The rod of a balancing cylinder on a robot pulls with 56 to 70 kN and never pushes. It slides 345 mm through a guide band and a U-ring for 40 mm, at up to 270 bar, many times an hour for years. At one end it stands in a piston's socket, 40 mm wide and 12 deep, with a 20.5 mm hole through the 14 mm web behind. An O-ring in the socket's wall, in a groove 5 to 9 mm from the floor, seals on the rod. At the other it meets the flat neck of an eye with an M20 thread, 26 mm of which is free for it. From the socket's floor to the neck is 470 mm. The seals are pushed over the rod's ends. 300 a year.

Since the rod only pulls, it can't buckle, and the seals decide most of it. Hardened and ground shafting of 40 mm, bought hard chromed against wear and rust, already has the size and surface they need. It is sawn to 470 mm. Chrome put on afterwards, 0.02 mm thick, would add 0.04 mm to the diameter, and the rod would have to be ground again.

Both ends are tapped M20, so the outside stays plain and no thread passes a seal. The piston's end is threaded 43 mm deep for a 50 mm screw, which reaches 36 mm in through the web. The eye's end has 40 mm for a 60 mm stud, 34 of which sits in the rod. Round the threads remain π/4 × (40² − 20²) = 942 mm², so 70 kN gives 74 MPa.

Each end tapers to 37.2 mm over a length of 4 mm. This slope of about 20° opens the seals' lips gently, where a sharp edge would cut them. At the piston's end it stops 1 mm short of the O-ring's groove.

The model, in CadQuery:

```python
"""Piston rod."""

import math
import cadquery as cq

PITCH = {3: 0.5, 4: 0.7, 5: 0.8, 6: 1, 8: 1.25, 10: 1.5, 12: 1.75, 16: 2, 20: 2.5, 24: 3}  # ISO 261
ROD_D = 40
SEAL_LEAD = (1.4, 4)
ROD_LENGTH = 470
STUD_LENGTH, STUD_IN_EYE = 60, 26


def tapped_hole(d, depth):
    """What the drill and tap take away, from the origin up along +Z."""
    core, deep = d - PITCH[d], depth + 2 * PITCH[d]
    point = core / 2 / math.tan(math.radians(59))
    return (
        cq.Workplane("XZ")
        .polyline([(0, 0), (d / 2, 0), (d / 2, depth), (core / 2, depth), (core / 2, deep), (0, deep + point)])
        .close()
        .revolve(360, (0, 0, 0), (0, 1, 0))
    )


ROD_ENDS = [[(ROD_D / 2 - SEAL_LEAD[0], z), (ROD_D / 2, z + inward * SEAL_LEAD[1])] for z, inward in ((0, 1), (ROD_LENGTH, -1))]

rod = (
    cq.Workplane("XZ")
    .polyline([(0, 0), *ROD_ENDS[0], *ROD_ENDS[1][::-1], (0, ROD_LENGTH)])
    .close()
    .revolve(360, (0, 0, 0), (0, 1, 0))
    .cut(tapped_hole(20, 43))
    .cut(tapped_hole(20, STUD_LENGTH - STUD_IN_EYE + 6).mirror("XY").translate((0, 0, ROD_LENGTH)))
)

result = rod
```
